Please design the stub that carries two plastic sliding shoes on the end of a track beam.

It passes right through a 15 mm steel cap that closes the beam, and stays there for good. From the cap's outer face, the two shoes follow, each 20 mm thick. A 6 mm retaining plate then lies on the stub's end, held by one M16 x 35 bolt on the axis. Cap and shoes will be bored to suit the diameter you choose.

At full spread the shoes put 35 kN across the stub, centred 20 mm from the cap. The front beams can see half as much again. The beam behind is closed at its other end, so air must be able to escape while the cap is welded.

The area is wet and gritty. Quantity: 160 a year.

This is a short cantilever, so its diameter follows from bending at the cap. The worst moment is 52.5 kN x 20 mm = 1.05 kNm.

With an M16 hole through it, a 45 mm bar has a section modulus of 8,800 mm³ and sees 119 MPa. A 30 mm bar would see about 430, above the 345 that S355 yields at in that thickness. I take 45.

The length is 55 mm: 15 in the cap and 40 under the shoes, so the retaining plate lands on the stub's end. S355 round bar is sawn to that length, tapped and welded into the cap; the outside needs no turning.

The M16 thread runs right through. It takes 29 mm of the bolt, and lets air out of the beam during welding.

CAD program (FreeCAD, mm):

```python
"""Shoe spigot."""

import FreeCAD as App
import Part
from FreeCAD import Vector

SHOE_T = 20
CAP_T = 15
SHOE_SPIGOT = 45


def barrel(d, z0, z1):
    return Part.makeCylinder(d / 2, z1 - z0, Vector(0, 0, z0))


def make_shoe_spigot():
    """Welded through the cap; it carries the shoes' load, and its thread vents the beam."""
    part = barrel(SHOE_SPIGOT, -CAP_T, 2 * SHOE_T)
    return part.cut(barrel(16, -CAP_T, 2 * SHOE_T))


result = make_shoe_spigot()
Part.show(result)
```
